A gimbal joint's housing, fifteen a year, with its axis as z and its underside as z = 0. Two flanged ball bearings (8 x 16 x 5 mm, flange 18 x 1.1 mm) are clamped on an axle as one stack from z = -1.1 to 8.9, flanges outward. A 32 mm cap closes the top at z = 10, with M2 screws 13 mm to either side along x. Toward +y a printed link, 20 mm wide, lies on the housing at z = 3.5, from 16.3 mm outward; it has two M2.5 screws at y = 21 mm, x = ±6.5 mm, in 4 mm bushes that reach down to z = 2.7. The turning hub below carries a key, 4.2 mm wide on a 12.5 mm radius, 30° between end centres and up to z = 3. It must stop 90° either side of -x, at 2.75 N m.

Bearing seat, threads and a stop in one small body call for metal, so I mill it from 6061. A 32 mm cup, 10 mm high, has a 15.99 mm bore. Its web is 7.6 mm thick, 0.2 mm less than the gap between the bearings' flanges, so the clamped stack isn't loaded by the housing. Above it a 20 mm recess frees the upper flange.

The stop is a groove in the underside, 5 mm wide and 3.4 mm deep. Its end centres lie 103° either side of -x, so the key's round ends meet it at 90°. Between the groove and the M2 thread above it 1.4 mm of metal remains.

One ear, 3.5 mm thick and 20 mm wide, reaches 26 mm from the axis. At 2.75 N m its bushes, 13 mm apart, take 212 N each, or 66 MPa on their 0.8 mm deep seats. Fillets of 6.5 mm lead the ear into the cup.

The part in CadQuery (millimetres):

```python
"""End cup."""

import math
import cadquery as cq

FLEXION_MAX = 90
END_FLOAT = 0.2  # keeps the tolerances of a housing from loading its two bearings against each other
LEAD_IN = 0.3
PITCH = {2: 0.4, 2.5: 0.45, 3: 0.5, 4: 0.7, 5: 0.8}
JOINT_BEARING = (8, 16, 5, 10.6)
JOINT_FLANGE_T = 1.1
SEAT_PRESS = 0.01
BAND_W = 20
CUP_D, CUP_H, CUP_RECESS_D, CUP_SCREW_R, CUP_TAP_DEPTH = 32, 10, 20, 13, 4.4
BEARINGS_TOP = 2 * JOINT_BEARING[2] - JOINT_FLANGE_T
CUP_WEB = BEARINGS_TOP - JOINT_FLANGE_T - END_FLOAT
CUP_SEAT_D = JOINT_BEARING[1] - SEAT_PRESS
EAR_L = 26
EAR_T = 3.5
EAR_BLEND = 6.5
EAR_SCREW_X = 21
EAR_SCREW_Y = 6.5
BUSH_D = 4
BUSH_FOOT = 2.7
STOP_R, STOP_GROOVE_W, STOP_GROOVE_DEPTH = 12.5, 5, 3.4
KEY_W = 4.2
KEY_SPAN = 30


def polar(r, angle):
    return r * math.cos(math.radians(angle)), r * math.sin(math.radians(angle))


def curved_slot(r, width, start, end):
    inner, outer, middle = r - width / 2, r + width / 2, (start + end) / 2
    return (
        cq.Workplane("XY")
        .moveTo(*polar(inner, start))
        .threePointArc(polar(inner, middle), polar(inner, end))
        .tangentArcPoint(polar(outer, end), relative=False)
        .threePointArc(polar(outer, middle), polar(outer, start))
        .tangentArcPoint(polar(inner, start), relative=False)
        .close()
    )


def stop_groove(middle, swing):
    """The angles of a groove's end centres, such that the stop key meets its ends at that swing."""
    half = swing + KEY_SPAN / 2 - math.degrees((STOP_GROOVE_W - KEY_W) / 2 / STOP_R)
    return middle - half, middle + half


def ear_plate():
    corner = math.sqrt((CUP_D / 2) ** 2 - (BAND_W / 2) ** 2)
    ear = cq.Workplane("XY").box(BAND_W, EAR_L, EAR_T, centered=(True, False, False))
    return (
        cq.Workplane("XY")
        .circle(CUP_D / 2)
        .extrude(EAR_T)
        .union(ear)
        .edges("|Z")
        .filter(lambda e: abs(e.Center().y - corner) < 0.01)
        .fillet(EAR_BLEND)
        .edges("|Z")
        .filter(lambda e: abs(e.Center().y - EAR_L) < 0.01)
        .fillet(1)
    )


def make_end_cup():
    cup = ear_plate().union(cq.Workplane("XY", origin=(0, 0, EAR_T)).circle(CUP_D / 2).extrude(CUP_H - EAR_T))

    # bearing seat and recess
    cup = (
        cup.faces(">Z")
        .workplane(origin=(0, 0, 0))
        .cboreHole(CUP_SEAT_D, CUP_RECESS_D, CUP_H - CUP_WEB)
        .edges("%CIRCLE")
        .filter(lambda e: abs(2 * e.radius() - CUP_SEAT_D) < 1e-3)
        .chamfer(LEAD_IN)
    )

    # blind threads, each in its deeper core hole
    cup = (
        cup.faces(">Z")
        .workplane(origin=(0, 0, 0))
        .pushPoints([(-CUP_SCREW_R, 0), (CUP_SCREW_R, 0)])
        .cboreHole(2 - PITCH[2], 2, CUP_TAP_DEPTH, CUP_TAP_DEPTH + 2 * PITCH[2])
    )

    # ear screws and their bushes
    cup = (
        cup.faces(">Z")
        .workplane(offset=EAR_T - CUP_H, origin=(0, 0, 0))
        .pushPoints([(-EAR_SCREW_Y, EAR_SCREW_X), (EAR_SCREW_Y, EAR_SCREW_X)])
        .cboreHole(2.5, BUSH_D, EAR_T - BUSH_FOOT)
    )

    groove = stop_groove(180, FLEXION_MAX)
    return cup.cut(curved_slot(STOP_R, STOP_GROOVE_W, *groove).extrude(STOP_GROOVE_DEPTH))


result = make_end_cup()
```
